- Holds a toy robot's arm where a child puts it, in steps of 30° from 0 to 90°.
- Datum: the shoulder's centre, measured inward along the arm's axis.
- The arm's root is a 10 mm square with 1.5 mm corner radii, up to 28.1 mm in. With the arm down, its corners point up, down, ahead and back.
- A flange on the root ends at 21.5 mm, and a wall of the torso begins at 28.3 mm.
- A torso rib from 22.4 to 24.4 mm surrounds the root with a bore of 22.2 mm. It has notches 0.6 mm deep with 22° flanks, at 15° and 45° above and below level, in front and behind.
- The loaded arm pulls with up to 0.063 N m; hold it with a good margin.
- Thousands of clicks, run dry.
- Two in each toy, 120,000 a year.

To click for years without grease I want a spring that slides, so spring and ring are one acetal moulding. It is pushed onto the square with a 9.95 mm hole, a light press, and is 6 mm long, with 0.4 mm to spare at each end.

Two curved leaves run round the hub, each with a round nub at its end. With the arm down the nubs lie at 45°, in notches on opposite sides, so their side forces cancel. But the square takes the ring in eight ways, and only two are right: with the arm down, one leaf must run down the front to its nub, and the other up the back. Otherwise the arm misses its steps at 30° and 60°, or the leaves trail as it drops and hold less. So the hub has an L in one end face and an R in the other, 1.8 mm high, 0.2 mm deep and in line with a nub. Pushed on with the arm's own letter in sight, upright, up and behind, the ring is right.

The nubs reach a radius of 12 mm in a bore of 11.1 mm, so a leaf bends 0.9 mm between notches. At 1.5 mm thick and 14 mm from root to nub its strain is 1.5 x 1.5 x 0.9/14² = 1%, which acetal bears again and again. Sharp corners at each leaf's root, though, could double the strain there: two at the end of the gap under the leaf, and one behind the root, against the hub. The one behind is stretched when the leaf bends in, so a crack could start there. So that end of the 1.3 mm gap is a full round of 0.65 mm radius, and the corner behind the root has the same radius. Such a round adds only about a fifth to the strain, which makes 1.2%. In a notch about 0.4 mm of bend remains, so the arm does not rattle. I expect the pair to hold about 0.13 N m, twice the load; a test must confirm it.

The part in FreeCAD (millimetres):

```python
"""Detent ring. Keyed on the arm's root; the nubs of its two curved leaves click from notch to notch every 30 degrees.
Each leaf bends 0.9 mm over 14 mm, a strain of 1%; together they hold 0.13 N m.
The origin is the ring's middle, 24.9 mm in from the shoulder's centre. X runs along the arm's axis; with the arm down, y points back and z up."""

import math

import FreeCAD as App
import Part
from FreeCAD import Vector

ROOT_SQUARE = 10
DETENT_R, DETENT_NUB, DETENT_LEAF, DETENT_X = 10.7, 12, 1.5, (21.9, 27.9)
DETENT_NOTCHES = (45, 15, -15, -45)
LEAF_TURN = 81  # degrees from the end of the gap under a leaf to its nub: 14 mm along the leaf
# Letters as (y, z), in the hub in line with the upper nub; each is read from the toy's middle
MARK_DEEP = 0.2
MARK_L = [(5.15, 5.45), (5.15, 3.65), (3.95, 3.65), (3.95, 3.95), (4.85, 3.95), (4.85, 5.45)]
MARK_R = [(3.95, 3.65), (4.25, 3.65), (4.25, 4.4), (4.45, 4.4), (4.8, 3.65), (5.15, 3.65), (4.8, 4.4), (5.15, 4.4), (5.15, 5.45), (3.95, 5.45)]
MARK_R_EYE = [(4.25, 4.7), (4.85, 4.7), (4.85, 5.15), (4.25, 5.15)]
X = Vector(1, 0, 0)


def sin(degrees):
    return math.sin(math.radians(degrees))


def cos(degrees):
    return math.cos(math.radians(degrees))


def polar(radius, degrees):
    return Vector(0, radius * cos(degrees), radius * sin(degrees))


def prism(points, start, end):
    """An outline through corners (y, z), drawn at start and extruded along x to end."""
    corners = [Vector(start, y, z) for y, z in points]
    return Part.Face(Part.makePolygon(corners + corners[:1])).extrude(X * (end - start))


def root_square(play, start, end):
    side = ROOT_SQUARE + play
    square = Part.makeBox(end - start, side, side, Vector(start, -side / 2, -side / 2))
    square = square.makeFillet(1.5, [e for e in square.Edges if e.BoundBox.XLength > 1])
    return square.rotated(Vector(0, 0, 0), X, 45)


long, inner, hub = DETENT_X[1] - DETENT_X[0], DETENT_R - DETENT_LEAF, 7.9


def arc(at, radius, start, end):
    """An arc about a place, from one angle to another."""
    return Part.Arc(*(at + polar(radius, a) for a in (start, (start + end) / 2, end))).toShape()


def leaf_room(nub):
    """The room under the leaf whose nub lies at that angle, and on to the back of the other leaf's root.
    The gap ends in a full round, and the corner behind the root has the same radius: sharp corners could double the strain."""
    middle, radius = (inner + hub) / 2, (inner - hub) / 2
    start, end, turn = nub - LEAF_TURN, nub + LEAF_TURN, math.degrees(math.asin(radius / middle))
    centre = Vector(0, 0, 0)
    edges = [
        arc(centre, inner, start, nub + 10),
        Part.makeLine(polar(inner, nub + 10), polar(20, nub + 10)),
        arc(centre, 20, nub + 10, end),
        Part.makeLine(polar(20, end), polar(middle * cos(turn), end)),
        arc(polar(middle, end - turn), radius, end + 90, end - turn + 180),
        arc(centre, hub, end - turn, start),
        arc(polar(middle, start), radius, start - 180, start),
    ]
    return Part.Face(Part.Wire(edges)).translated(X * -long).extrude(X * (2 * long))


ring = Part.makeCylinder(DETENT_R, long, Vector(-long / 2, 0, 0), X)
nubs = (DETENT_NOTCHES[0], DETENT_NOTCHES[0] + 180)
for nub in nubs:
    ring = ring.cut(leaf_room(nub))
for nub in nubs:
    ring = ring.fuse(Part.makeCylinder(1.3, long, polar(DETENT_NUB - 1.3, nub) - X * (long / 2), X))
ring = ring.removeSplitter()
ring = ring.cut(root_square(-0.05, -long, long))
ring = ring.cut(prism(MARK_L, -long, MARK_DEEP - long / 2))
ring = ring.cut(prism(MARK_R, long / 2 - MARK_DEEP, long).cut(prism(MARK_R_EYE, 0, 2 * long)))

result = ring
Part.show(result)
```
